- Front half of a folding carriage that carries a vacuum valve's gate and presses it on its seat.
- Datum: central pin, 4.97 mm, and the middle plane. Gate lugs and links fill the pin to 19.2 mm each side; its end rings sit at 27.2 mm.
- Two 4.97 mm axle pins lie parallel, 24.5 mm ahead. Their shoulders bear at 39 mm from the middle, their rings at 16 mm. Wheels run outside, centred at 42.4 mm.
- The gate's flat back is 5 mm from the central axis. This part tilts 9.9° to it in travel, when it must steady the gate, and 15.1° when shut, when the gate must rock freely.
- A spring foot presses toward the gate with 80 N, 4.5 mm behind the central axis and 10.5 to 14.5 mm ahead.
- Shut, each wheel pushes back with 0.7 kN.
- Vacuum, no grease, 150 °C bakes.
- 400 a year.

Load comes in at the wheels and leaves at the central pin, nearer the middle. The part is therefore a frame: two wheel lugs, two arms and a cross bar that ties them.

The arms fill the pin from 19.4 to 27 mm, outside the links. Each wheel's push is 19 mm outside its arm, which makes 0.7 kN × 19 mm = 13 N·m. If the 7 mm wide bar took all of that, it would see 13,300 / 80 = 166 MPa. 304 yields at about 210 MPa cold, but at only about 150 MPa in a 150 °C bake, so in 304 the bar of a valve baked shut could bend for good. I therefore make the part of 17-4PH, aged to H1025, which still yields above 800 MPa at that heat. The bar's width also gives the spring's foot 4 mm to lie on.

The front is raised to 7.3 mm above the pin's axis and ends in an edge 13 mm ahead of it. At 9.9° this edge just touches the gate's back. At 15.1° it has dropped 1.3 mm clear, so the gate can square itself on the seat.

I mill it from one block of 17-4PH, bought aged, on both faces. The central pin's 5 mm holes are reamed in line, because a skewed pin would bind. Welded arms could pull out of line and trap gas.

The model, in CadQuery:

```python
"""Front carriage, of 17-4PH aged to H1025. Hinged on the central pin at the origin; the gate rests on the edge of the raised nose."""

from math import asin, cos, degrees, radians, sin
import cadquery as cq

SEAT_PROUD = 0.5
CASE_W = 101.6
CASE_T = 38
WALL = 3
INNER_W, INNER_T = CASE_W - 2 * WALL, CASE_T - 2 * WALL
PIN_HOLE = 5
THIN = 3
SIDE_PLAY = 0.2
GATE_T = 4.4
LIFT = 2.2
LUG_H = 5
LUG_OUT = 16
KNUCKLE = 4.5
KNUCKLE_R = 4
FRONT_L = 24.5
CARRIAGE_HALF = 39
ARM_OUT = 27
CORNER_R = 3.2
FRONT_BAR = (-17.5, -10.5)
NOSE_X = -13
WHEEL_D = 31.4
TOGGLE_IN = LUG_OUT + SIDE_PLAY
ARM_IN = TOGGLE_IN + THIN + SIDE_PLAY
AXLE_Y = (INNER_T - WHEEL_D) / 2
GATE_Y = -INNER_T / 2 + SEAT_PROUD + LIFT
PIVOT_Y = GATE_Y + GATE_T + LUG_H
RISE = AXLE_Y - PIVOT_Y
FRONT_OPEN = degrees(asin(RISE / FRONT_L))
NOSE_H = (LUG_H - NOSE_X * sin(radians(FRONT_OPEN))) / cos(radians(FRONT_OPEN))


def cross_hole(d, x=0, z=0):
    """A hole right through, along y."""
    return cq.Workplane("XZ").center(x, z).circle(d / 2).extrude(INNER_W / 2, both=True)


def front_plan():
    front, back = FRONT_BAR
    tip = -FRONT_L - KNUCKLE
    half = [(back, ARM_IN), (KNUCKLE, ARM_IN), (KNUCKLE, ARM_OUT), (back + 2, ARM_OUT), (front, CARRIAGE_HALF),
            (tip, CARRIAGE_HALF), (tip, TOGGLE_IN), (front, TOGGLE_IN)]
    return half + [(x, -y) for x, y in reversed(half)]


carriage = (
    cq.Workplane("XY", origin=(0, 0, -KNUCKLE))
    .polyline(front_plan())
    .close()
    .extrude(KNUCKLE + NOSE_H)
    .edges("|Z")
    .filter(lambda e: FRONT_BAR[0] - 1 < e.Center().x < 0)
    .fillet(CORNER_R)
)
carriage = carriage.cut(
    cq.Workplane("XY", origin=(NOSE_X, 0, KNUCKLE))
    .box(FRONT_L, INNER_W, NOSE_H, centered=(False, True, False))
)
carriage = carriage.faces(">X").edges("|Y").fillet(KNUCKLE_R)
carriage = carriage.cut(cross_hole(PIN_HOLE))
carriage = carriage.cut(cross_hole(PIN_HOLE, x=-FRONT_L))

result = carriage
```
